Two cheeks guard the sides of a crawler's camera head against pipe walls and manhole rungs. Datum is the pan axis and the head's rear face. Each cheek lies against a flat side at x 68 mm, 112 mm high and 68 mm long, with M3 threads at y 4, z −45, 0 and 45, and at y 26 and 62, z ±51. Ahead of that the turning camera fork sweeps a radius of 61 mm. The camera's lens, 16 mm across, looks sideways from y 164.2, 41 mm off the pan axis, with a 60° picture that the cheek must not enter. When the crawler skids into a wall, up to 180 N press sideways on the cheek's tip; sewage all round. Number a year: 400.

How far forward can it reach? At an outer face of x 75.5 the picture has spread to (75.5 − 41) × tan 30° + 8 = 28 mm either side of the lens, so the cheek must end before y 136. I stop it at 135, with a round nose of 34 mm radius, and taper the edges from the head's full height.

It is milled from 6061-T6 plate, inside first, and anodised. Flat and 7.5 mm thick, it stays outside the fork's sweep.

The inside is hollowed 5 mm deep, which leaves a 2.5 mm skin and a 9 mm rim that holds the screws. An 8 mm rib crosses it at the head's front edge, where the free part begins to bend. With 180 N at the tip, 64 mm ahead of the rib, skin and rim see about 50 MPa.

Seven M3 screws hold it, their heads sunk 3.2 mm. The heads are 3 mm high, so in counterbores of only 1.5 mm they would stand 1.5 mm proud of the face that walls and rungs scrape; now they lie 0.2 mm below it. That leaves 4.3 mm under the heads, and M3 x 10 screws reach 5.7 mm into the head's threads. The outer edge has a 1.5 mm chamfer.

The part in build123d (millimetres):

```python
"""Cheek. x forward from the head's rear face, y up from the pan axis, z outward from the head's flat side."""

import math
from build123d import *

CLEAR = {2: 2.4, 3: 3.4, 4: 4.5, 5: 5.5, 8: 9}  # ISO 273 medium
SEAT = {2: 4.3, 3: 6, 4: 8, 5: 9.5}  # counterbores for ISO 4762 heads
EDGE = 5
CARRIER_H = 112
CARRIER_L = 68
CHEEK_L = 135
CHEEK_T = 7.5
BACK_T = 8
CHEEK_NOSE = 34
CHEEK_RIM = CARRIER_H / 2 - EDGE
CHEEK_BACK_SCREWS = [(BACK_T / 2, z) for z in (-45, 0, 45)]
CHEEK_SIDE_SCREWS = [(y, t * CHEEK_RIM) for y in (26, 62) for t in (-1, 1)]
CHEEK_SCREWS = CHEEK_BACK_SCREWS + CHEEK_SIDE_SCREWS
CHEEK_SINK = 3.2  # the M3 heads, 3 high, stay below the face that scrapes
TOP = (Align.CENTER, Align.CENTER, Align.MAX)
RIGHT = (1, 0, 0)
UP = (0, 0, 1)


def facing(way, *points, x_dir=None):
    """Places at the points, each with its z axis along way."""
    x_dir = x_dir or (UP if way[2] == 0 else RIGHT)
    return [Plane(origin=point, x_dir=x_dir, z_dir=way).location for point in points]


def drill(places, d, depth):
    with Locations(*places):
        Cylinder(d / 2, depth, align=TOP, mode=Mode.SUBTRACT)


def counterbore(places, d, sink, depth):
    drill(places, SEAT[d], sink)
    drill(places, CLEAR[d], depth)


def cheek_outline(inset=0):
    top, centre = CARRIER_H / 2, CHEEK_L - CHEEK_NOSE
    touch = math.atan2(top, CARRIER_L - centre) - math.acos(CHEEK_NOSE / math.hypot(top, CARRIER_L - centre))
    x, y = centre + CHEEK_NOSE * math.cos(touch), CHEEK_NOSE * math.sin(touch)
    with BuildSketch() as side:
        with BuildLine():
            Polyline((x, y), (CARRIER_L, top), (0, top), (0, -top), (CARRIER_L, -top), (x, -y))
            ThreePointArc((x, -y), (CHEEK_L, 0), (x, y))
        make_face()
        if inset:
            offset(amount=-inset, kind=Kind.INTERSECTION)
    return side.sketch


with BuildPart() as cheek:
    extrude(cheek_outline(), amount=CHEEK_T)
    chamfer(cheek.edges().group_by(Axis.Z)[-1], 1.5)
    inner = cheek_outline(2 * EDGE - 1)
    with BuildSketch() as hollow:  # lightening on both sides of a rib
        add(inner)
        with Locations((CARRIER_L - 1, 0)):
            Rectangle(8, CARRIER_H, mode=Mode.SUBTRACT)
        fillet(hollow.vertices().filter_by_position(Axis.X, 0, CARRIER_L + EDGE), 8.5)
    extrude(amount=CHEEK_T - 2.5, mode=Mode.SUBTRACT)
    counterbore(facing(UP, *[(y, z, CHEEK_T) for y, z in CHEEK_SCREWS]), 3, CHEEK_SINK, CHEEK_T)

result = cheek.part
```
